Seven push buttons release the brakes of a robot by hand. They sit behind a steel panel, and a person presses them through holes in it. Something between panel and outer guard must keep water out and still let the buttons be felt.

- Datum: the middle of the guard. Guard: 138 x 38 mm, corner radius 5 mm.
- Button holes in panel and guard: 14 mm, in a row on the centre line, 18 mm apart, the outer ones at ±54 mm.
- Eight M3 screws hold the guard, at ±18 and ±54 mm along and ±13 mm across.
- The guard ends 1.2 mm from the panel.
- Coolant, oil mist and gloved fingers; rarely used, but it must work after years.
- Yearly need: 400.

One plain sheet covers all seven buttons, so there is no seam round any of them. Silicone stays soft for years, which matters for buttons that are seldom pressed.

The sheet is 1.5 mm thick and gets squeezed to 1.2 mm, a fifth of its thickness. That seals round each opening, while the free rubber across a 14 mm hole still gives under a finger.

It has the guard's outline, so it can be lined up by eye. The only holes are eight of 3.4 mm for the screws. Between each of the outermost holes and its button opening, 4.3 mm of clamped rubber remains, and the same out to the long edge.

Moulded domes would feel better but need a mould. A flat piece is simply cut from sheet.

The part in build123d (millimetres):

```python
"""Button membrane. The origin is the middle of the panel; the guard's middle lies at (-205, 22), and z points from guard to panel."""

import math
from collections import namedtuple
from build123d import *

Holes = namedtuple("Holes", "way level points d depth kind sink frame", defaults=("clear", None, Location()))


def polar(radius, angle, at=(0, 0)):
    return at[0] + radius * math.cos(math.radians(angle)), at[1] + radius * math.sin(math.radians(angle))


def grid(us, vs):
    return tuple((u, v) for u in us for v in vs)


def moved(points, at=(0, 0), angle=0):
    return tuple(polar(math.hypot(u, v), math.degrees(math.atan2(v, u)) + angle, at) for u, v in points)


PITCH = {3: 0.5, 4: 0.7, 5: 0.8, 6: 1, 8: 1.25, 10: 1.5, 12: 1.75, 14: 1.5, 16: 2, 20: 2.5, 24: 3, 27: 2}  # coarse, but for M14 and M27, which are fine
CLEAR = {3: 3.4, 4: 4.5, 5: 5.5, 6: 6.6, 8: 9, 10: 11, 12: 13.5, 16: 17.5, 20: 22, 24: 25}
DRILL_POINT = 118
GASKET = 1.5
SHEET = 3
POWER_SOCKET = (0, -30)
POWER_POINTS = grid([-65, 65], [-16, 16])
SIGNAL_SOCKET = (35, 34)
SIGNAL_POINTS = grid([-12, 12], [-12, 12])
EARTH_STUD = (-60, 30)
SCREEN_BAR = (10, 2)
SCREEN_POINTS = grid([-40, 40], [0])
MEASURING_BOARD = (205, 0)
MEASURING_POINTS = grid([-74, 0, 74], [-44, 44])
BRAKE_BOARD = (-205, 0)
BRAKE_POINTS = grid([-64, 0, 64], [-34, 34])
BRAKE_BUTTONS = grid(range(-54, 55, 18), [22])  # one for each axis, and one that enables them
GUARD_AT = (BRAKE_BOARD[0], BRAKE_BUTTONS[0][1])
GUARD_SIZE = (138, 38)
GUARD_POINTS = grid([-54, -18, 18, 54], [-13, 13])
STANDOFF_D = 4.2
CUT = Mode.SUBTRACT
ACROSS = {"x": Plane.YZ, "y": Plane.XZ, "z": Plane.XY}


def spot(way, level, at=(0, 0)):
    u, v = at
    return Vector({"x": (level, u, v), "y": (u, level, v), "z": (u, v, level)}[way[-1]])


def toward(way):
    return spot(way, -1 if way[0] == "-" else 1)


def stand(way, level, at=(0, 0), angle=0):
    """The place of a piece whose z points that way, and whose x lies at that angle across it."""
    return Plane(spot(way, level, at), spot(way, 0, polar(1, angle)), toward(way)).location


def across(axis, level):
    return ACROSS[axis].offset(-level if axis == "y" else level)


def shape(points, corner=0):
    with BuildSketch(mode=Mode.PRIVATE) as sketch:
        area = sum(a[0] * b[1] - a[1] * b[0] for a, b in zip(points, (*points[1:], points[0])))
        Polygon(*(points if area > 0 else points[::-1]), align=None)
        if corner:
            fillet(sketch.vertices(), corner)
    return sketch.sketch


def oblong(size, at=(0, 0), corner=0, angle=0):
    w, h = size[0] / 2, size[1] / 2
    return shape(moved(((-w, -h), (w, -h), (w, h), (-w, h)), at, angle), corner)


def discs(d, points=((0, 0),)):
    with BuildSketch(mode=Mode.PRIVATE) as sketch:
        with Locations(*points):
            Circle(d / 2)
    return sketch.sketch


def prism(axis, sketch, start, end, mode=Mode.ADD, taper=0, frame=Location()):
    """Extrudes a sketch along an axis, from one level to another."""
    direction = (frame * Pos(spot(axis, end - start))).position - frame.position
    return extrude(frame * (across(axis, start) * sketch), abs(end - start), dir=direction.normalized(), taper=taper, mode=mode)


def turned(profile, axis="z", at=(0, 0), mode=Mode.ADD):
    """Revolves a profile of (radius, level) about an axis."""
    place = stand("+" + axis, 0, at)
    return revolve(place * (Plane.XZ * shape(profile)), Axis(place.position, toward("+" + axis)), mode=mode)


def pilot_drill(holes):
    """The diameter and full depth of the drill that opens a hole."""
    if holes.kind.startswith("tap"):
        return round(holes.d - PITCH[holes.d] + 0.01, 1), holes.depth + 3 * PITCH[holes.d] * (holes.kind == "tap")
    if holes.kind.startswith("ream"):
        return round(holes.d) - (0.5 if holes.d > 13 else 0.3), holes.depth
    return holes.d, holes.depth


def drill(*sets):
    """Drilled, counterbored, reamed and tapped holes; blind ones end in the drill's point."""
    for holes in sets:
        r, (core, deep) = holes.d / 2, pilot_drill(holes)
        mouth = [(holes.sink[0] / 2, 0), (holes.sink[0] / 2, -holes.sink[1]), (r, -holes.sink[1])] if holes.sink else [(r, 0)]
        point = core / 2 / math.tan(math.radians(DRILL_POINT / 2))
        floor = [(core / 2, -holes.depth), (core / 2, -deep), (0, -deep - point)] if deep > holes.depth else [(core / 2, -deep), (0, -deep - point)] if holes.kind == "ream" else [(0, -deep)]
        tool = turned(((0, 0), *mouth, (r, -holes.depth), *floor), mode=Mode.PRIVATE)
        add([holes.frame * stand(holes.way, holes.level, at) * tool for at in holes.points], mode=CUT)


def flat_piece(sketch, thickness, *cutouts, holes=()):
    with BuildPart() as piece:
        prism("z", sketch, 0, thickness)
        for cutout in cutouts:
            prism("z", cutout, 0, thickness, CUT)
        drill(*holes)
    return piece.part


STANDOFF_POINTS = moved(MEASURING_POINTS, MEASURING_BOARD) + moved(BRAKE_POINTS, BRAKE_BOARD)
PANEL_HOLES = dict(
    power=Holes("-z", 0, moved(POWER_POINTS, POWER_SOCKET), 4, SHEET, "tap through"),
    signal=Holes("-z", 0, moved(SIGNAL_POINTS, SIGNAL_SOCKET), 3, SHEET, "tap through"),
    standoffs=Holes("-z", 0, STANDOFF_POINTS, STANDOFF_D, SHEET),
    earth=Holes("-z", 0, (EARTH_STUD,), 6, SHEET, "tap through"),
    screens=Holes("+z", SHEET, moved(SCREEN_POINTS, SCREEN_BAR), 4, SHEET, "tap through"),
    guard=Holes("-z", 0, moved(GUARD_POINTS, GUARD_AT), 3, SHEET, "tap through"),
)

result = flat_piece(oblong(GUARD_SIZE, GUARD_AT, 5), GASKET, discs(CLEAR[3], PANEL_HOLES['guard'].points))
```
